At each shoulder of a serving robot a rigid steel arm is bolted to the end of a horizontal beam. Design the arm's half of that joint.

The beam's half is a flat steel face, 76 mm square. About the beam's axis it has M6 threads on a 54 mm square and two 5 mm dowels, 29 mm in front of the axis and 29 mm behind. On your outer side a 25 mm square steel tube is welded on, centred on the axis. Its far end is closed by a block. The screws go in from that side, with a straight key.

The tray twists the joint about the axis with about 26 N·m, always the same way. The two forearms must come out level with each other. 300 a year, indoors.

The joint mostly resists twist, and the arms must not settle by the play in their screw holes. So the dowels carry the twist and the screws only clamp. Each dowel takes 26/0.058 = 450 N. On 5 by 6 mm of plate that is 15 MPa.

The piece is a 6 mm plate of mild steel, laser-cut 76 mm square to match the face it meets, with 12 mm corner radii. Mild steel welds readily to the tube. Four 6.6 mm holes take the M6 screws. A 10 mm screw head stays 9.5 mm clear of the tube's faces, which leaves room for the weld and the key.

The dowel holes are reamed together with the beam's half, in a jig that holds the forearms level. The mating faces stay free of powder coat. A 10 mm hole in the middle lets the closed tube breathe during welding.

The part in CadQuery (millimetres):

```python
"""Arm flange."""

import cadquery as cq

CLEAR = {3: 3.4, 4: 4.5, 5: 5.5, 6: 6.6, 8: 9}  # ISO 273 medium
FLANGE = 76
FLANGE_T = 6
FLANGE_HOLES = 54
DOWEL_D, DOWELS = 5, [(0, 29), (0, -29)]  # ISO 2338


def square_plate(size, thickness, pitch, hole):
    return (
        cq.Workplane("XY")
        .box(size, size, thickness, centered=(True, True, False))
        .edges("|Z")
        .fillet(12)
        .faces(">Z")
        .workplane(origin=(0, 0, thickness))
        .rarray(pitch, pitch, 2, 2)
        .hole(hole)
        .faces(">Z")
        .workplane(origin=(0, 0, thickness))
        .hole(10)  # vents the tube
    )


hole = CLEAR[6]

result = (
    square_plate(FLANGE, FLANGE_T, FLANGE_HOLES, hole)
    .faces(">Z")
    .workplane(origin=(0, 0, FLANGE_T))
    .pushPoints(DOWELS)
    .hole(DOWEL_D)
)
```
